- Closes a vacuum robot's brush chamber from below. The customer removes it by hand to clear hair.
- Datum: the brush roller's axis; y forward, z up; the floor is at z = −19 mm.
- Roller: 19 mm radius, 159 mm long; it must reach the floor.
- Frame above: rim at z = −4, walls out to y = ±23, ends at x = ±84.
- Catch openings in the frame at x = ±56, 8.6 mm wide, with ledges at z = 2. They span 23.4 to 26.2 mm from the axis in front, and 23.4 to 30 mm behind.
- Left end: a 13 mm square bearing cap, to be held up from below. Right end: a 25 mm round bearing housing.
- A rubber lip, 156 by 11 by 1 mm, is bonded behind the mouth.
- Sills hit the front with up to 44 N.
- 100,000 a year.

It is a shallow tray in ABS, injection moulded with 1.8 mm walls, and its underside is 2 mm above the floor. The mouth is 160 by 26 mm. Its rear edge is a 10 mm band that carries the rubber lip. The front slopes at 48°, so a sill lifts the guard instead of stopping it. One end has a notch that holds up the square cap, the other a round one for the bearing housing.

Opening by hand decides the catches. The front pair are plain hooks. They spring in by about 0.55 mm over a length of 9.8 mm: 1.5 × 1.4 × 0.55 / 9.8² = 1.2 % strain, which ABS stands. The rear pair are folded: each rises, bends over and comes back down as a tab that a finger can reach. Pressing both tabs frees their barbs, which hold by about 0.7 mm, and the guard swings down off the front hooks. All four barbs have square backs, so a knock does not cam them open.

CAD program (CadQuery, mm):

```python
"""Roller guard. Its front is a ramp for sills. All four barbs have square backs: two fingers pinch the tabs of the rear latches, and it swings down off the front hooks.
The program's origin is not the roller's axis: z = 0 is the floor, 19 mm below the axis, and y = 0 is 6 mm in front of it."""

from math import radians, tan
import cadquery as cq

DRAFT = 0.6
WALL = 2.0
PLAY = 0.2
BELLY_Z = 10
ROOF_Z = 52
PAN_TOP = BELLY_Z + WALL
ROLLER_Y, ROLLER_R, ROLLER_X, CHAMBER_R, CHAMBER_X = -6, 19, 79.5, 21, 82
FRAME_Z = 15
GUARD_Z, GUARD_HOOK_X, GUARD_HOOK_Z, HOOK_W, HOOK_T, BARB = 2, 56, 21, 8, 1.4, 0.6
HOOK_FOOT = 10
GUARD_BARB_Z = GUARD_HOOK_Z + 0.65
GUARD_CATCH_Z, PINCH_Y, PINCH_Z, PINCH_BARB = GUARD_HOOK_Z + 0.05, 30, (5, 28), 0.8  # the rear latches: from the roller's axis, tab and bend
DRIVE_BEARING = (12, 21, 5, 14.9)
IDLE_CAP_W = 13
LEAN = tan(radians(DRAFT))


def outline(points):
    """A closed sketch through the points; a third number rounds that corner."""
    corners = [point[:2] for point in points]
    sketch = cq.Sketch().polygon(corners + corners[:1])
    for point in points:
        if len(point) == 3:
            sketch = sketch.vertices(cq.selectors.NearestToPointSelector((point[0], point[1], 0))).fillet(point[2]).reset()
    return sketch


FRAME_X, GUARD_X = CHAMBER_X + WALL, CHAMBER_X + WALL - PLAY
HOOK_Y = CHAMBER_R + WALL + 1.4  # from the roller's axis to the inner face of the guard's hooks


def guard_body(inset):
    half, low = CHAMBER_R + WALL + 0.2 - inset, GUARD_Z + inset
    section = outline([(ROLLER_Y - half, FRAME_Z), (ROLLER_Y - half + 0.4, low, 2.5 - inset), (ROLLER_Y + 14 - inset / 2, low, 4), (ROLLER_Y + half - 0.2, PAN_TOP + inset / 2, 4), (ROLLER_Y + half, FRAME_Z)])
    top = GUARD_X - inset
    bottom = top - FRAME_Z * LEAN
    ends = (
        cq.Workplane("XZ")
        .polyline([(-bottom, 0), (bottom, 0), (top, FRAME_Z), (-top, FRAME_Z)])
        .close()
        .extrude(50, both=True)
    )
    return cq.Workplane("YZ").placeSketch(section).extrude(100, both=True).intersect(ends)


def at_guard_hook(section, side):
    """A section (outward from the roller's axis, z) at both hooks of the front or the rear side."""
    x0, x1 = GUARD_HOOK_X - HOOK_W / 2, GUARD_HOOK_X + HOOK_W / 2
    taper = (ROOF_Z - FRAME_Z) * LEAN
    flank = (
        cq.Workplane("XZ")
        .polyline([(x0, 0), (x1, 0), (x1, FRAME_Z), (x1 - taper, ROOF_Z), (x0 + taper, ROOF_Z), (x0, FRAME_Z)])
        .close()
        .extrude(2 * PINCH_Y, both=True)
    )
    plane = cq.Plane(origin=(0, ROLLER_Y, 0), xDir=(0, side, 0), normal=(side, 0, 0))
    bar = cq.Workplane(plane).placeSketch(outline(section)).extrude(GUARD_X, both=True)
    return bar.intersect(flank.mirror("YZ", union=True))


foot, back, tip, catch, (tab, bend) = HOOK_FOOT, HOOK_Y + HOOK_T + 0.1, GUARD_BARB_Z + 3, GUARD_CATCH_Z, PINCH_Z
root = [(HOOK_Y - 1.15, foot + 1.6), (HOOK_Y - 1.25, FRAME_Z), (CHAMBER_R - 1, FRAME_Z), (CHAMBER_R - 1, foot)]
hook = [(back - 0.2, foot, 2), (back, catch), (back + BARB + 0.3, catch), (back + BARB + 0.3, GUARD_BARB_Z), (HOOK_Y + 1, tip), (HOOK_Y + 0.25, tip), (HOOK_Y, foot + 1.6)]
latch = [(back - 0.3, foot, 1.5), (back, bend, 1), (PINCH_Y - 1.9, bend, 1), (PINCH_Y - 1.5, tab), (PINCH_Y - 0.4, tab), (PINCH_Y - 0.2, catch), (PINCH_Y + PINCH_BARB, catch), (PINCH_Y + PINCH_BARB, GUARD_BARB_Z),
         (PINCH_Y - 0.15, tip), (PINCH_Y - 0.25, bend + 1.6, 2.2), (HOOK_Y + 0.1, bend + 1.6, 2.2), (HOOK_Y - 0.1, foot + 1.6)]

# the notches for the drive bearing and the idle cap
bearing_notch = (
    cq.Workplane("YZ", origin=(CHAMBER_X - 1.4, ROLLER_Y, ROLLER_R))
    .circle((DRIVE_BEARING[1] + 2 * WALL + 0.4) / 2)
    .extrude(FRAME_X + 1 - (CHAMBER_X - 1.4))
)
cap_half = IDLE_CAP_W / 2 + 0.05
cap_z = ROLLER_R - cap_half
cap_top = cap_half + (FRAME_Z - cap_z) * LEAN
cap_notch = (
    cq.Workplane("YZ", origin=(-FRAME_X - 1, ROLLER_Y, 0))
    .polyline([(-cap_half, cap_z), (cap_half, cap_z), (cap_top, FRAME_Z), (-cap_top, FRAME_Z)])
    .close()
    .extrude(FRAME_X - CHAMBER_X + 2)
)

# the roller's window in the floor
window = (
    cq.Workplane("XY", origin=(0, ROLLER_Y, GUARD_Z))
    .rect(2 * ROLLER_X + 1, 26)
    .extrude(3)
    .edges("|Z")
    .fillet(2)
)

result = (
    guard_body(0)
    .union(at_guard_hook(hook + root, 1))
    .union(at_guard_hook(latch + root, -1))
    .cut(guard_body(WALL - PLAY))
    .cut(bearing_notch)
    .cut(cap_notch)
    .cut(window)
)
```
